- Carries the two folding blades of a drone propeller on its motor.
- Datum: the motor's top face, on the rotor axis. It has a centring spigot, 11.95 across and 3 high, and four M3 threads on a 23 circle.
- The blades pivot 38 either side of the axis. Each has an eye 30 across with a 10 mm bore, and is 10 high over its bushes. Its neck is 26 wide at 7 from the pivot, and 24 at 15.
- A wave washer, 0.7 high at work, lies on each eye; a flat cover plate closes the top and is screwed to this part.
- Each blade must fold at least 93° either way.
- Up to 3,600 rpm and 3 N·m. Each blade pulls outward with about 1,560 N (estimate).
- The propeller is balanced on a mandrel before it is fitted.
- 800 a year, outdoors.

Balance depends on both pivots standing true to the centre, so posts, floor and a 12 mm pilot bore are milled from above in one set-up. I choose 7075-T6 because the posts are slender and carry 1,560 N each.

The base is a 98 × 24 slot shape with a 5 mm floor. Between posts and centre the floor has 120 mm², so the whole pull on it gives a mean of 13 MPa. But the pull acts 7.5 above the floor's middle: if the cover plate took no share, these 11.7 N·m on a section modulus of 100 mm³ would add 117 MPa of bending. The peak of 130 MPa is about a quarter of the 500 MPa or so at which 7075-T6 yields.

The posts are 9.95 across, a running fit in the bushes, with an M4 thread down the middle. They rise to 15.7: floor 5, blade 10, washer 0.7. The cover plate then seats solidly on them and holds their tops, while the washer keeps its set squeeze.

The centre block reaches the same height and is hollowed to a 15.5 radius around each pivot, which clears the eye by 0.5. Its corners stop the blade's neck at about 99°. Two 8 mm holes go through the block.

The model, in FreeCAD:

```python
"""Hub yoke."""

import math
import FreeCAD as App
import Part
from FreeCAD import Vector

CLEAR = {2: 2.4, 3: 3.4, 4: 4.5, 5: 5.5}
LUG_ANGLES = (45, 135, 225, 315)
PROP_PCD = 23
PROP_BORE = 12
HUB_L = 98
HUB_W = 24
HUB_FLOOR = 5
HUB_BLOCK_L, HUB_BLOCK_R, HUB_HOLE_X, HUB_HOLE_D = 48, 3, 16.5, 8
BLADE_PIVOT, POST_D, POST_LEAD_IN = 38, 9.95, 0.4
EYE_FLANGE_T = 1
WAVE_H = 0.7
ROOT_D = 30
ROOT_T = 8
ROOT_PLAY = 0.5
BLADE_Z = HUB_FLOOR + EYE_FLANGE_T + ROOT_T / 2
HUB_H = BLADE_Z + ROOT_T / 2 + EYE_FLANGE_T + WAVE_H


def polar(radius, angle):
    return radius * math.cos(math.radians(angle)), radius * math.sin(math.radians(angle))


PROP_HOLES = [polar(PROP_PCD / 2, a) for a in LUG_ANGLES]


def hub_outline():
    r = HUB_W / 2
    x = HUB_L / 2 - r
    edges = [
        Part.LineSegment(Vector(-x, -r, 0), Vector(x, -r, 0)).toShape(),
        Part.Arc(Vector(x, -r, 0), Vector(x + r, 0, 0), Vector(x, r, 0)).toShape(),
        Part.LineSegment(Vector(x, r, 0), Vector(-x, r, 0)).toShape(),
        Part.Arc(Vector(-x, r, 0), Vector(-x - r, 0, 0), Vector(-x, -r, 0)).toShape(),
    ]
    return Part.Face(Part.Wire(edges))


def hole(diameter, x, y):
    return Part.makeCylinder(diameter / 2, HUB_H + 2, Vector(x, y, -1))


floor = hub_outline().extrude(Vector(0, 0, HUB_FLOOR))

block = Part.makeBox(HUB_BLOCK_L, HUB_W, HUB_H, Vector(-HUB_BLOCK_L / 2, -HUB_W / 2, 0))
block = block.makeFillet(HUB_BLOCK_R, [e for e in block.Edges if e.BoundBox.ZLength > HUB_H / 2])
root = hole(ROOT_D + 2 * ROOT_PLAY, BLADE_PIVOT, 0)
block = block.cut(root).cut(root.mirror(Vector(0, 0, 0), Vector(1, 0, 0)))

post = Part.makeCylinder(POST_D / 2, HUB_H)
post = post.makeChamfer(POST_LEAD_IN, [e for e in post.Edges if e.BoundBox.ZMin > HUB_H - 0.01])
posts = [post.translated(Vector(x, 0, 0)) for x in (BLADE_PIVOT, -BLADE_PIVOT)]

yoke = floor.multiFuse([block] + posts).removeSplitter()

holes = [hole(PROP_BORE, 0, 0)]
holes += [hole(CLEAR[3], x, y) for x, y in PROP_HOLES]
holes += [hole(HUB_HOLE_D, x, 0) for x in (HUB_HOLE_X, -HUB_HOLE_X)]
holes += [hole(4, x, 0) for x in (BLADE_PIVOT, -BLADE_PIVOT)]
yoke = yoke.cut(holes).removeSplitter()

result = yoke
Part.show(result)
```
